- Closes an opening in the front bumper of a cleaning robot. An infrared receiver behind it looks for the charging dock.
- Opening: 36 mm wide, 15 mm high, corners of 2.5 mm, with straight sides. The bumper wall is 2.8 mm thick, its outside curved to a radius of 157 mm about an upright axis and leaning back 0.7°.
- The outside should be flush with the bumper and hide the receiver from view.
- Two receiver lenses stand 5 mm to either side of the middle. Their tips are 9.5 mm behind the bumper's outside, and the bumper moves 4 mm toward them in a collision.
- The frame behind has a clear opening 44 mm wide, reaching 10.5 mm above the window's middle.
- Indoor use, with knocks against furniture.
- 200,000 a year.

The window must pass infrared yet look black, and take knocks. Polycarbonate darkened with an infrared-passing dye does all three (carbon black would blind the receiver), and injection moulding gives the curved face directly.

It is a plug with a flange behind it. The plug fills the opening with about 0.1 mm of gap a side, and its face follows the bumper's curve and lean. The flange overlaps the opening by 1.5 mm all round and bears on the wall from inside. A knock from the front pushes it off the wall, so the glue on its 150 mm² has to hold. Between flange and wall, 0.03 mm is left for glue.

With the bumper fully in, the lens tips are 9.5 - 4 = 5.5 mm behind the outside. The window is 3.9 mm thick in all, which leaves 1.6 mm. The plug tapers 0.7° toward the front, so it leaves the mould and slips into the opening from inside.

The model, in build123d:

```python
"""Nose window. The origin lies on the upright axis of the bumper's curve, 54.5 mm below the window's middle; x points forward, out of the window, and z up."""

from math import radians, tan
from build123d import *

DRAFT = 0.7
SKIN = 2.8
SHELL_R = 157.5
SKIRT_Z = 16
NOSE_PANE = (-18, 18, 47, 62)


def rect(x0, x1, y0, y1, r=0):
    with BuildSketch() as sketch:
        with Locations(((x0 + x1) / 2, (y0 + y1) / 2)):
            Rectangle(abs(x1 - x0), abs(y1 - y0))
        if r:
            fillet(sketch.vertices(), r)
    return sketch.sketch


def prism(sketch, z0, z1, draft=DRAFT):
    """The sketch at z0, drawn in by the draft on its way to z1."""
    way, solids = 1 if z1 > z0 else -1, []
    for face in sketch.faces():
        solid = Solid.extrude(Pos(0, 0, z0) * face, (0, 0, z1 - z0))
        if draft:
            walls = [f for f in solid.faces() if abs(f.normal_at().Z) < 0.5]
            solid = solid.draft(walls, Plane((0, 0, z0), z_dir=(0, 0, way)), draft)
        solids.append(solid)
    return solids[0] if len(solids) == 1 else Part(solids)


def along_x(sketch, x0, x1, draft=0):
    """The sketch is drawn in y and z."""
    return Plane.YZ.location * prism(sketch, x0, x1, draft)


def post(r, z0, z1, at=(0, 0), draft=DRAFT):
    plane = Plane((at[0], at[1], z0), x_dir=(0.6, 0.8, 0), z_dir=(0, 0, 1 if z1 > z0 else -1))
    height = abs(z1 - z0)
    return Solid.make_cone(r, r - height * tan(radians(draft)), height, plane) if draft else Solid.make_cylinder(r, height, plane)


def shell_r(z):
    return SHELL_R - (z - SKIRT_Z) * tan(radians(DRAFT))


def nose_pane(g=0, draft=0):
    y0, y1, z0, z1 = NOSE_PANE
    return along_x(rect(y0 - g, y1 + g, z0 - g, z1 + g, 2.5 + g), 148, 170, draft)


opening = nose_pane

inside = lambda depth: post(shell_r(20) - depth, 20, 72)
with BuildPart() as window:
    add((opening(-0.03, DRAFT) & inside(0)) - inside(SKIN + 0.5))
    add((opening(1.5) & inside(SKIN + 0.03)) - inside(SKIN + 1.1))

result = window.part
```
